An electric road-works cart needs its two long sides closed against spray and fingers, with quick access to the batteries and drive wheel behind them. The frame's side is 1,327 mm long and 283 mm high, with a deck overhead that ends the space at the top. From the frame's lower front corner, it is drilled for 4.2 mm tapping screws at 12.5, 272.9, 533.3, 793.7, 1,054.1 and 1,314.5 mm along the top rail, 270.5 mm up. The lower rail, 12.5 mm up, has the first four of these positions and ends at 891 mm, where the wheel bay opens. The end posts, at 12.5 and 1,314.5 mm, have one each at 141.5 mm up, and the rear post has another at 12.5 mm up. The tyre runs 9 mm inside the frame's outer face. Twenty a year.

A flat sheet does the job: it comes off with a screwdriver and leaves the whole side open. I laser-cut it from 1.5 mm S235 to the frame's full 1,327 × 283 mm, so that its edges meet the frame's edges and the deck covers the top. Powder coat keeps the rust off, and the corners are rounded by 1 mm.

Thirteen 4.8 mm holes match the frame: six above, five below and one at mid-height on each end. The lower edge is free for 521 mm across the wheel bay. The tyre is only 9 mm away there, so the sheet has no inward folds or ribs. The hole pattern suits both sides, because a flat panel can be turned over.

CAD program (OpenSCAD, mm):

```openscad
// Side skirt, drawn about its middle: x runs rearward, y up. The frame's lower front corner is at x = -663.5, y = -141.5.

$fn = 96;
eps = 0.01;

CLEAR_42 = 4.8;
CART_L = 1330;
SKIRT_Z = 165;
DECK_Z = 450;
SKIN = 1.5;
DECK_T = 2;
TUBE = 25;
FRAME_TOP = DECK_Z - DECK_T;
RAIL_L = CART_L - 2 * SKIN;
LOW_Z = SKIRT_Z + TUBE / 2;
HIGH_Z = FRAME_TOP - TUBE / 2;
PANEL_H = FRAME_TOP - SKIRT_Z;
PANEL_Z = (FRAME_TOP + SKIRT_Z) / 2;
NOSE_Y = SKIN + TUBE / 2;
TAIL_Y = CART_L - SKIN - TUBE / 2;
SKIRT_SCREWS = 6;
SKIRT_PITCH = (TAIL_Y - NOSE_Y) / (SKIRT_SCREWS - 1);
SKIRT_ROW = [for (k = [0 : SKIRT_SCREWS - 1]) (k - (SKIRT_SCREWS - 1) / 2) * SKIRT_PITCH];
SKIRT_HOLES = concat(
    [for (y = SKIRT_ROW) [y, HIGH_Z - PANEL_Z]],
    [for (k = [0, 1, 2, 3, SKIRT_SCREWS - 1]) [SKIRT_ROW[k], LOW_Z - PANEL_Z]],
    [for (k = [0, SKIRT_SCREWS - 1]) [SKIRT_ROW[k], 0]]
);

// A flat panel with rounded corners, drilled d wide at each of the points.
module panel(width, height, thick, points, d, radius) {
    difference() {
        linear_extrude(thick)
            offset(r = radius)
                square([width - 2 * radius, height - 2 * radius], center = true);
        for (p = points)
            translate([p[0], p[1], -eps])
                cylinder(d = d, h = thick + 2 * eps);
    }
}

panel(RAIL_L, PANEL_H, SKIN, SKIRT_HOLES, CLEAR_42, radius = 1);
```
